- 60,000 a year, two per tool: each joins one end of an AAA cell to a soldered lead.
- Datum: the cell's axis. The cell is up to 10.5 mm across; its plus nub is about 3.7 mm across.
- At one of the two places a coil spring, 5.5 mm outside and 4.5 inside, is soldered on to press the cell's minus end.
- Plastic bay: an upright slot 8.3 mm wide and 0.5 thick holds the plate. It is open below, and toward the cell over a width of 6.2 mm, between lips 1.2 mm thick. The bay's roof starts 5.35 mm above the axis and is 1.2 thick, with a 1 × 3.2 mm opening over the axis.
- Battery cover, below the plate: its inside slopes up at 45° toward the tool's side. At 4 mm out from the cell's axis it lies 3.5 mm below that axis.
- The lead is soldered above the roof.
- The cell presses with 3 to 10 N; the plate must stay put when the tool is dropped or shaken.

One shape serves both cell ends. A dimple 0.8 mm high, 2.8 mm across its top, meets the plus nub. At its base it is 4.4 mm across, so at the other place the 4.5 mm bore of the spring centres on it for soldering.

The plate is 8 mm wide and slides into the slot with 0.15 mm play a side. A 2.6 mm tab passes up through the roof. It takes the lead while upright, clear of the plastic, and is then folded over. Its 3 mm flat lies on the roof and stops the plate from dropping out. Barbs would depend on the mould's scatter.

I stamp it from 0.3 mm DC01 steel, which folds without cracking at a 0.3 mm inside radius, and plate it with nickel for contact and solder. The lower corners are rounded to 1 mm, so that the outer one clears the cover's slope by nearly 0.5 mm.

CAD program (CadQuery, mm):

```python
"""Terminal plate, with its tab folded as in the tool.

Origin on the cell's axis, at the plate's back; y is up and z runs toward the cell.
CELL_Z and BAY_ROOF are heights from the axis of the tool's shaft.
"""

import cadquery as cq

RIB = 1.2
CELL_Z = -17.8
BAY_ROOF = -12.45
PLATE_T = 0.3
PLATE_W = 8
PLATE_DROP = 3.4
TAB_W = 2.6
TAB_L = 3
DIMPLE_D, DIMPLE_H = 2.8, 0.8
PLATE_TOP = BAY_ROOF - CELL_Z
TAB_KNEE = PLATE_TOP + RIB - PLATE_T

# Folded tab, in side view
tab = (
    cq.Workplane("YZ")
    .moveTo(PLATE_TOP, 0)
    .lineTo(TAB_KNEE, 0)
    .tangentArcPoint((2 * PLATE_T, 2 * PLATE_T))
    .line(0, TAB_L)
    .line(-PLATE_T, 0)
    .line(0, -TAB_L)
    .tangentArcPoint((-PLATE_T, -PLATE_T))
    .lineTo(PLATE_TOP, PLATE_T)
    .close()
    .extrude(TAB_W / 2, both=True)
)

# Inner corners where the tab leaves the plate
tab_roots = cq.selectors.BoxSelector(
    (-TAB_W / 2 - 0.1, PLATE_TOP - 0.1, 0),
    (TAB_W / 2 + 0.1, PLATE_TOP + 0.1, PLATE_T),
)

plate = (
    cq.Workplane("XY")
    .center(0, (PLATE_TOP - PLATE_DROP) / 2)
    .rect(PLATE_W, PLATE_TOP + PLATE_DROP)
    .extrude(PLATE_T)
    .edges("|Z and <Y")
    .fillet(1)
    .edges("|Z and >Y")
    .fillet(PLATE_T)
    .union(tab)
    .edges("|Z")
    .edges(tab_roots)
    .fillet(PLATE_T)
)

dimple = cq.Workplane(obj=cq.Solid.makeCone(DIMPLE_D / 2 + DIMPLE_H, DIMPLE_D / 2, DIMPLE_H))

result = plate.union(dimple.translate((0, 0, PLATE_T))).cut(dimple)
```
